- Job: lets a floor anchor clamp a safe down without crushing the soft fire boards in its floor.
- Datum: top of the safe's 3 mm steel bottom plate, which has an 11.2 mm hole on the anchor's axis.
- Above: a 6 mm steel floor plate with a 14 mm hole, its underside at 75 mm. It must lie on the boards and on this part together.
- Through it: an M10 anchor, put in from above.
- Around it: boards with a 28 mm hole, fitted after this part is in place.
- Load: 10 kN of compression when the anchor is tightened.
- Dry indoor air; painted steel neighbours.
- 1,200 a year, four to a safe.

The part is a strut with a hole through it, so stock steel tube does the job: 20 mm outside with a 4 mm wall. The 12 mm bore passes an M10 anchor with 2 mm to spare. The wall's area is 201 mm², so 10 kN gives 50 MPa, far below the 235 MPa yield of S235.

It is sawn square to 75 mm, level with the boards, so that the floor plate rests on both and the clamping force goes down the steel. S235 welds readily to the bottom plate. In the 28 mm board hole there is 4 mm all round for the weld bead. The tube needs no machining beyond the two cuts, and is painted with the body.

The part in CadQuery (millimetres):

```python
"""Anchor sleeve. Carries an anchor's pull from the floor plate past the boards to the bottom plate"""

import cadquery as cq

T = 3                                   # sheet of body and door
SLEEVE_D = 20
SLEEVE_WALL = 4
BOARD = 25
FLOOR_LAYERS = 3
FLOOR_Z = T + FLOOR_LAYERS * BOARD
outside = SLEEVE_D
bore = SLEEVE_D - 2 * SLEEVE_WALL
length = FLOOR_Z - T

result = (
    cq.Workplane("XY")
    .circle(outside / 2)
    .circle(bore / 2)
    .extrude(length)
)
```
